Operators watch the label web through a window in each door of a labeling machine, and this part is that window. The door's aluminium frame leaves an opening of 384 × 628 mm, with a slot 9 mm deep all round its inner edge, 8.2 mm wide between lips 2.1 mm thick and wider behind them; a rubber strip lines the slot, needs 2 mm on each side of the window and at least 1 mm behind its edge, and reaches 7.5 mm deep. The window must keep dust out and neither crack nor leave its frame when a hand pushes its middle with 100 N. Yearly need: 300.

Breakage decides the material. Clear polycarbonate bends a long way before it breaks, where glass or acrylic could leave shards beside moving reels.

The slot less two rubber walls leaves 4.2 mm, so I take 4 mm sheet. The pane measures 396 × 640 mm and enters the slot by 6 mm all round, with 1.5 mm of rubber behind each edge.

That lap has to survive the push. Simple plate theory gives 16 mm of sag at 100 N, which overstates it. Even so, the short span draws in by 8 × 16² / (3 × 384) = 1.8 mm, or 0.9 mm an edge, so about 5 mm stays in the slot: 2.1 mm between its lips, which grip the pane through the rubber, and 3 mm behind them.

The outline is routed from flat sheet with 3 mm corner radii, which spare the rubber strip. The strip alone holds the pane, so it needs no holes from which cracks could start.

The model, in build123d:

```python
"""Pane."""

from build123d import *

DOOR_PROFILE = 30
DOOR_W = 444
DOOR_H = 688
DOOR_BAR = DOOR_W - 2 * DOOR_PROFILE
PANE_T = 4
PANE_LAP = 6
LIGHT = (DOOR_BAR, DOOR_H - 2 * DOOR_PROFILE)

with BuildPart() as pane:
    with BuildSketch():
        RectangleRounded(LIGHT[0] + 2 * PANE_LAP, LIGHT[1] + 2 * PANE_LAP, 3)
    extrude(amount=PANE_T / 2, both=True)

result = pane.part
```
